Each finger of a gripper hangs on two parallel arms, so that it stays upright as it swings. This is the undriven arm, used in pairs above and below the finger.

- Distance from the body's pivot to the finger's pivot: 60 mm.
- Both pivots are 4 mm steel pins. They turn in 4.03 mm holes in the body and the finger, so they must not turn in this part.
- The finger's root, 10.1 mm thick, lies between the two arms of a pair. The bay around them is 20.4 mm high.
- The driven arm, 10 mm wide, runs parallel, its pivots 15 mm to the side. Both swing from −8° to 35°.
- Load along the arm at peak grip: 70 N, pull or push.
- 400 a year.

A flat bar with two holes does the job, so it is laser-cut from 6061-T6 plate. The holes are reamed in a jig, which keeps the 60 mm spacing equal from piece to piece; unequal arms would bind. Tumbling and black anodising finish it.

The bay leaves (20.4 − 10.1) / 2 = 5.15 mm for each arm. Plate of 4.76 mm uses most of that and still clears both sides. It also gives the pressed pins a long enough seat to stand square. The holes are 3.98 mm for the 4 mm pins.

At 35° the two parallel arms come within 15 × cos 35° = 12.3 mm of each other, centre to centre. With a width of 10 mm, 2.3 mm stays free between them. The round ends leave 3 mm of metal about each hole.

Strength doesn't decide anything here: 70 N over (10 − 4) × 4.76 mm² is 2.5 MPa.

CAD program (FreeCAD, mm):

```python
"""Idler link."""

import FreeCAD as App
import Part
from FreeCAD import Vector

PRESS = 0.02
LINK_L = 60
LINK_W = 10
LINK_T = 4.76
PIN_D = 4


def holes(shape, d, z0, z1, at):
    pins = [Part.makeCylinder(d / 2, z1 - z0, Vector(x, y, z0)) for x, y in at]
    return shape.cut(pins)


r = LINK_W / 2
outline = Part.Wire([
    Part.Arc(Vector(-r, 0, 0), Vector(0, -r, 0), Vector(r, 0, 0)).toShape(),
    Part.LineSegment(Vector(r, 0, 0), Vector(r, LINK_L, 0)).toShape(),
    Part.Arc(Vector(r, LINK_L, 0), Vector(0, LINK_L + r, 0), Vector(-r, LINK_L, 0)).toShape(),
    Part.LineSegment(Vector(-r, LINK_L, 0), Vector(-r, 0, 0)).toShape(),
])
part = Part.Face(outline).extrude(Vector(0, 0, LINK_T))
part = holes(part, PIN_D - PRESS, 0, LINK_T, [(0, 0), (0, LINK_L)])

result = part
Part.show(result)
```
